- This pipe leads surplus hot water and fat from a heated bath out past the side of a bench machine. 300 a year.
- Datum: the point where the socket's axis meets the bath's underside. Depths are downward, distances toward the machine's side.
- Socket: bore 18.3 mm, ending at depth 24 in a cone that opens to 25 mm. Its O-ring, 17.5 x 2.5 mm, sits at depth 15 in a groove 22 mm across, which narrows its inside diameter to 17 mm.
- The pipe is pushed up from below and may start 2.75 mm off centre.
- A steel pad, 20 mm wide and centred at distance 63.5, holds it; the pad's underside is at depth 68.
- The side panel is at distance 80, and its lower edge at depth 67. Stand tubes lie below depth 92.
- The outlet must clear the panel by 30 mm.

The socket asks for an 18 mm outside diameter. A 1.5 mm wall leaves a 15 mm bore and enough metal for a lead-in. 304 stands hot water, fat and cleaner, and welds to the pad.

One tube with one 90° bend does the job without a joint. The bend radius is 36 mm, twice the diameter. It begins at depth 41, so the straight part runs 17 mm beyond the socket.

The upper end stops at depth 4, which is 11 mm past the O-ring. A 1 mm chamfer brings it down to 16 mm, so it passes the 17 mm ring without cutting it. In the 25 mm cone it has 4.5 mm to spare all round, more than the 2.75 mm offset.

The level run has its axis at depth 77. Its top touches the pad at 68, and its underside passes 6 mm over the stand. It ends 40 mm outside the panel.

The part in CadQuery (millimetres):

```python
"""Overflow pipe.

x runs toward the machine's side, and z up from the bench. The brief's datum lies at (700, 0, 112).
"""

import math

import cadquery as cq

BATH_FLOOR = 112
PIPE_D, PIPE_WALL, PIPE_BEND, PIPE_X, PIPE_Z = 18, 1.5, 36, 700, 35
OVERFLOW_END = 820
PIPE_TOP = BATH_FLOOR - 4
PIPE_CHAMFER = 1

path = (
    cq.Workplane("XZ")
    .moveTo(PIPE_X, PIPE_TOP)
    .lineTo(PIPE_X, PIPE_Z + PIPE_BEND)
    .tangentArcPoint((PIPE_X + PIPE_BEND, PIPE_Z), relative=False)
    .lineTo(OVERFLOW_END, PIPE_Z)
)

tube = (
    cq.Workplane("XY", origin=(PIPE_X, 0, PIPE_TOP))
    .circle(PIPE_D / 2)
    .circle(PIPE_D / 2 - PIPE_WALL)
    .sweep(path)
)

result = (
    tube.faces(">Z or >X")
    .edges()
    .filter(lambda e: e.Length() > math.pi * (PIPE_D - PIPE_WALL))
    .chamfer(PIPE_CHAMFER)
)
```
